Each end of a robot's gas spring swings on a 50 mm pin, in a sealed roller bearing of 50 x 80 x 40. A ring is wanted for each side of the bearing, to pass the pin's clamping force of about 70 kN to the inner ring alone. From the bearing's mid-plane, its face is at 20 mm and the clamping shoulder at 32. The inner ring is 59.6 across at its face. The bearing sits in an eye 60 wide with an 80 mm bore, held by a circlip that lies from 20 to 22.5 and reaches inward to 70 mm across. The eye swings while pin and ring stand still. Release agent and dust fly about. One robot takes four, which makes 800 a year.

The ring must touch the inner race, miss the circlip and still cover the bearing. So it has two diameters, turned from C45 bar and blackened.

A nose 59 mm across bears on the inner race only and passes inside the circlip with 5.5 mm to spare all round. After chamfers its contact area is π/4 × (58² − 51.1²) = 590 mm², so 70 kN presses with about 120 MPa, which C45 carries easily.

At 23.5 mm from the mid-plane, 1 mm clear of the circlip, the ring widens to 79 mm. That leaves 0.5 mm to the eye's bore, a narrow gap that keeps dirt off the bearing without rubbing. The ring is 12 mm long and ends 2 mm outside the eye, so the eye can't scrape on the shoulder. The bore of 50.1 slides over the pin. Both ends of the bearing take the same piece.

The part in OpenSCAD (millimetres):

```openscad
// Pin spacer.

$fn = 192;

LEAD = 0.5;
PIN = 50;
PIN_SPAN = 64;
PIN_BEARING = 80;
PIN_BEARING_WIDTH = 40;
CIRCLIP_THICKNESS = 2.5;  // DIN 472, bore 80

start = PIN_BEARING_WIDTH / 2;
step = start + CIRCLIP_THICKNESS + 1;
end = PIN_SPAN / 2;
bore = (PIN + 0.1) / 2;
neck = (PIN + 9) / 2;
rim = (PIN_BEARING - 1) / 2;

// Square edges that stand out are chamfered.
SPACER_SECTION = [
    [bore + LEAD, start], [neck - LEAD, start],
    [neck, start + LEAD], [neck, step],
    [rim - LEAD, step], [rim, step + LEAD],
    [rim, end - LEAD], [rim - LEAD, end],
    [bore + LEAD, end], [bore, end - LEAD],
    [bore, start + LEAD]
];  // it also keeps dirt off the bearing

rotate_extrude()
    polygon(SPACER_SECTION);
```
